- Middle band of a passive server heatsink's fin block, giving about 110 W to forced air.
- Air: 4.9 l/s, entering one end at up to 35 °C, with at most 250 Pa to drive it. Little of it may escape through the top.
- Below: a flat nickel-plated base 113 mm long, with flat heat pipes flush in its top; the bank is soldered to both.
- Either side: a shorter fin bank butts against it. The two facing sides are 30.75 mm apart.
- Above: 21 mm of room from the base's top face. A label is stuck on top.
- Along the air: 116 mm of room.
- Technicians lift the whole heatsink, about 240 g, by the fins.
- The heatsink may weigh 300 g in all, so this part should be light.
- 20,000 a year.

With 250 Pa to spend, I settle on 20 fins of 0.3 mm at 30.45 / 19 = 1.6026 mm pitch, which leaves 1.30 mm gaps. They are 113 mm long and 20.2 mm high, giving 20 x 113 x 20.2 x 2 = 0.09 m² of surface. Aluminium 1050-H14 keeps them light, and nickel plating lets the feet take solder.

The bank keeps within the pressure limit by about 35 Pa. 4.9 l/s through 19 channels of 1.30 x 19.6 mm runs at 10.1 m/s: friction takes 12 x 1.93e-5 Pa s x 10.1 m/s x 0.113 m / (0.00130 m)² = 156 Pa, and entry and exit about 60 Pa more, so about 215 Pa. 22 fins in the same width would give 0.10 m² of surface, but their 1.15 mm gaps would need 206 Pa for friction and about 265 Pa in all, which misses the limit by about 15 Pa.

A progressive die folds a flange at the top and foot of each fin but the last, reaching to the next. The feet make the solder face. The top flanges close the channels, but for 0.4 mm notches beside the lock tabs and the rounded 2 mm at each end. Dovetail tabs in four rows, top and bottom, catch in the next fin; a 1.9 mm head behind a 1.3 mm neck keeps the stack together until it is soldered.

The last fin has no flanges and the tabs in it end flush, so both sides are flat for the neighbours: 19 x 1.6026 + 0.3 = 30.75 mm. The top corners are rounded to 2 mm.

The part in CadQuery (millimetres):

```python
"""Long fin bank."""

import cadquery as cq

LENGTH = 113
FIN_T, FIN_PITCH, FIN_H, FIN_R = 0.3, 30.45 / 19, 20.2, 2  # the pitch makes the bank 30.75 wide
SEAM = 0.2
LONG_FINS = 20
LOCK_ROWS, LOCK_W, RELIEF_W, RELIEF_DEPTH = (30.5, 48), 3, 0.4, 0.9  # zipper locks: rows from the middle, a tab, and the notch on each side of it
DOVETAIL_NECK, DOVETAIL_HEAD, DOVETAIL_REACH, DOVETAIL_PLAY = 1.3, 1.9, 0.8, 0.06  # the tab's tip is caught in the next fin


def lock_rows(length):
    return sorted(side * y for y in LOCK_ROWS if y < length / 2 for side in (-1, 1))


def top_flanges(length):
    """From and to, for each stretch of a fin's top flange; only the locks' notches break it."""
    tab, notch = LOCK_W / 2, LOCK_W / 2 + RELIEF_W
    ends = [FIN_R - length / 2, *[row + y for row in lock_rows(length) for y in (-notch, -tab, tab, notch)], length / 2 - FIN_R]
    return list(zip(ends[::2], ends[1::2]))


def fin_plate(length):
    """One upright fin, with its top corners rounded and the locks' notches cut."""
    notches = (
        cq.Workplane("YZ")
        .pushPoints([(start - RELIEF_W / 2, FIN_H - RELIEF_DEPTH / 2) for start, _ in top_flanges(length)[1:]])
        .rect(RELIEF_W, RELIEF_DEPTH)
        .extrude(FIN_T)
    )
    return (
        cq.Workplane("XY")
        .box(FIN_T, length, FIN_H, centered=(False, True, False))
        .edges("|X and >Z")
        .fillet(FIN_R)
        .cut(notches)
    )


def dovetails(length, play):
    """The tips of the locks' tabs, top and foot; with play, their windows in the next fin."""
    neck, head, reach = DOVETAIL_NECK / 2 + play, DOVETAIL_HEAD / 2 + play, DOVETAIL_REACH + play
    tip = (
        cq.Workplane("XY")
        .polyline([(0, -neck), (reach, -head), (reach, head), (0, neck)])
        .close()
        .extrude(FIN_T)
        .val()
    )
    return (
        cq.Workplane("XY")
        .pushPoints([(0, row, z) for row in lock_rows(length) for z in (0, FIN_H - FIN_T)])
        .eachpoint(lambda loc: tip.moved(loc))
    )


length = LENGTH
count = LONG_FINS

foot = cq.Workplane("XY").box(FIN_PITCH, length, FIN_T, centered=(False, True, False))  # the soldering foot
first = fin_plate(length).union(foot)
for start, end in top_flanges(length):
    first = first.union(
        cq.Workplane("YZ")
        .center((start + end) / 2, FIN_H - FIN_T / 2)
        .rect(end - start, FIN_T)
        .extrude(FIN_PITCH)
    )
seam = (
    cq.Workplane("XZ")
    .polyline([(0, FIN_H), (0, FIN_H - SEAM), (SEAM, FIN_H)])
    .close()
    .extrude(length / 2 - FIN_R, both=True)
)
first = first.cut(seam)

# each further fin holds the tabs of the one before, in its top flange and in its foot
fin = first.cut(dovetails(length, DOVETAIL_PLAY)).union(dovetails(length, 0))
last = fin.intersect(cq.Workplane("XY").box(FIN_T, length, FIN_H, centered=(False, True, False)))

further = [
    one.translate((n * FIN_PITCH, 0, 0)).val()
    for n, one in enumerate([*[fin] * (count - 2), last], start=1)
]
result = first.union(cq.Workplane("XY").newObject(further))
```
